Each toy plug holds two of these, the second turned half a turn about the plug's middle, and each links one core of the lead with the studs above and below. From the middle of the underside, the top studs are 4.8 mm wide, at (±4, -4) from z = 6.4 to 8.1; a lower stud at (4, -4), 1.7 mm high, has metal at y = -6.4; the 1 mm core lies at y = -0.5, z = 4.2, under a roof at 5.4; and the housing can clamp a root from x = -4 to -0.4 between y = -6.4 and -6.2. The pair must conduct in all four quarter turns of a plug stacked on top and never short, carry 0.7 A and press with about 1 N in damp rooms, and 600,000 are needed a year.

All four positions must work, so metal wraps 100° of both top studs, from the -y side round to -x. A single foot reaches down to one stud. With its twin it touches opposite corners, and in every quarter turn the two feet meet different contacts.

The foot is formed 0.3 mm into the stud's place and sits on a level arm 1.9 mm high. The flat foot meets the round stud at x = 4, 4.4 mm from the clamp. At 1 N the bending is 4.4 / (1.9 x 0.2² / 6) = 347 MPa, which spring-hard bronze bears. Arm bending alone would give about 1.5 N at 0.3 mm, so the force must be measured.

A tongue runs under the roof and turns down into two teeth. Their rounded tips end at z = 3.76, well past the core's middle, so no stripping or soldering is needed.

The 0.2 mm phosphor bronze is blanked, formed on a multi-slide and nickel plated.

The part in CadQuery (millimetres):

```python
"""Plug contact. Drawn free, so that its foot stands into the stud that it presses."""

import math
import cadquery as cq

PITCH = 8
PLATE_H = 3.2
STUD_D = 4.8
STUD_H = 1.7
LEAD_IN = 0.3
PLUG_H = 2 * PLATE_H
PLUG_ROOF_Z = 5.4  # underside
CORE_D = 1  # each core of the twin lead
STRIP_T = 0.2
STRIP_BEND_R = 0.4
STRIP_R = 0.1  # corners of the blank
STRIP_BACK_Y = (PITCH + STUD_D) / 2  # a tab's face is flush with its stud
STRIP_Y = STRIP_BACK_Y - STRIP_T
SPRUNG = 0.3  # a foot is pushed aside so far by its stud, and presses with 1 N
FOOT_X = (2.7, 4.6)
FOOT_FLARE = 40  # its tip stands 0.4 outside the stud's top edge and 0.1 outside the tab
FOOT_L = 0.4
FOOT_KICK = (1.75, 8)  # height and angle at which a plug's foot leans in
FOOT_KICK_L = (SPRUNG - STRIP_T) / math.sin(math.radians(FOOT_KICK[1]))
ARM_Z = (1.9, 3.8)  # the spring arm of a plug's contact lies level, over the studs
ARM_ROOT_X = -0.4  # left of this, shell and base clamp the strip
BAND_Z = (4.1, 4.7)  # joins the two tabs
TAB_Z = (5.5, PLUG_H + STUD_H - LEAD_IN)
TAB_NECK = 0.9
TAB_WRAP = 100
TOOTH_X = (-2.6, -0.6)  # a tongue under the roof ends in two teeth, which pierce one core as the base snaps in
TOOTH_TIP_Z = 3.65
TOOTH_HALF = (TOOTH_X[1] - TOOTH_X[0]) / 4
CORE_R = CORE_D / 2


def blank(corners, y):
    """A flat stretch of a contact, its middle at -y: corners (x, z)."""
    return cq.Workplane("XZ", origin=(0, -y, 0)).polyline(corners).close().extrude(STRIP_T / 2, both=True)


def formed(across, start, heading, *moves):
    """A bent stretch of a contact between two values of x. From start (y, z) its middle runs straight and bends in turn: mm, degrees, mm and so on. The heading is in degrees from +y towards +z."""
    (y, z), way = start, math.radians(heading)
    spots = [(y, z, way)]  # the start, then the middle and the end of each move
    for k, move in enumerate(moves):
        for _ in range(2):
            if k % 2:
                radius = math.copysign(STRIP_BEND_R + STRIP_T / 2, move)
                turned = way + math.radians(move) / 2
                y += radius * (math.sin(turned) - math.sin(way))
                z -= radius * (math.cos(turned) - math.cos(way))
                way = turned
            else:
                y += move / 2 * math.cos(way)
                z += move / 2 * math.sin(way)
            spots.append((y, z, way))

    left, right = [
        [(y - side * math.sin(way), z + side * math.cos(way)) for y, z, way in spots]
        for side in (STRIP_T / 2, -STRIP_T / 2)
    ]
    section = cq.Workplane("YZ", origin=(across[0], 0, 0)).moveTo(*left[0])
    for k in range(len(moves)):
        if k % 2:
            section = section.threePointArc(left[2 * k + 1], left[2 * k + 2])
        else:
            section = section.lineTo(*left[2 * k + 2])
    section = section.lineTo(*right[-1])
    for k in reversed(range(len(moves))):
        if k % 2:
            section = section.threePointArc(right[2 * k + 1], right[2 * k])
        else:
            section = section.lineTo(*right[2 * k])
    return section.close().extrude(across[1] - across[0])


def plug_arm_outline():
    """Root, spring arm, band and the necks of both tabs of a plug's contact: corners (x, z)."""
    left, right, top = -PITCH / 2, PITCH / 2, TAB_Z[1]
    return [(left, ARM_Z[0]), (FOOT_X[1], ARM_Z[0]), (FOOT_X[1], ARM_Z[1]), (ARM_ROOT_X, ARM_Z[1]), (ARM_ROOT_X, BAND_Z[0]), (right + TAB_NECK, BAND_Z[0]),
            (right + TAB_NECK, top), (right, top), (right, BAND_Z[1]), (left + TAB_NECK, BAND_Z[1]), (left + TAB_NECK, top), (left, top)]


def teeth_outline():
    """The two piercing teeth, below their bend: corners (x, z)."""
    (start, end), top, step = TOOTH_X, PLUG_ROOF_Z - STRIP_BEND_R - STRIP_T, TOOTH_HALF
    return [(start, top), (start, top - STRIP_T), (start + step, TOOTH_TIP_Z), (start + 2 * step, top - STRIP_T), (end - step, TOOTH_TIP_Z), (end, top - STRIP_T), (end, top)]


def round_stud(width, low, high, wrap):
    """A piece of a ring that lies in the flank of a stud at the origin, from -y round to -x."""
    inner = STUD_D / 2 - STRIP_T
    return (
        cq.Workplane("XZ")
        .moveTo(inner, low)
        .rect(width, high - low, centered=False)
        .revolve(wrap, (0, 0, 0), (0, 1, 0))
        .rotate((0, 0, 0), (0, 0, 1), 270 - wrap)
    )


middle, bend = STRIP_Y + STRIP_T / 2, STRIP_BEND_R + STRIP_T / 2
kick_z, kick = FOOT_KICK

arm = (
    blank(plug_arm_outline(), middle)
    .edges("|Y")
    .filter(lambda e: abs(e.Center().x - ARM_ROOT_X) < 0.001)
    .fillet(STRIP_R)
)
foot = formed(FOOT_X, (-middle, ARM_Z[0]), -90, ARM_Z[0] - kick_z, kick, FOOT_KICK_L, -kick - FOOT_FLARE, FOOT_L)
tongue = formed(TOOTH_X, (-middle, BAND_Z[1]), 90, PLUG_ROOF_Z - STRIP_T / 2 - bend - BAND_Z[1], -90, middle - CORE_R - 2 * bend, -90)
teeth = (
    blank(teeth_outline(), CORE_R)
    .edges("|Y")
    .filter(lambda e: TOOTH_X[0] + 0.001 < e.Center().x < TOOTH_X[1] - 0.001)
    .fillet(STRIP_R)
)
tab = round_stud(STRIP_T, *TAB_Z, TAB_WRAP)

result = (
    arm.union(foot)
    .union(tongue)
    .union(teeth)
    .union(tab.translate((-PITCH / 2, -PITCH / 2, 0)))
    .union(tab.translate((PITCH / 2, -PITCH / 2, 0)))
)
```
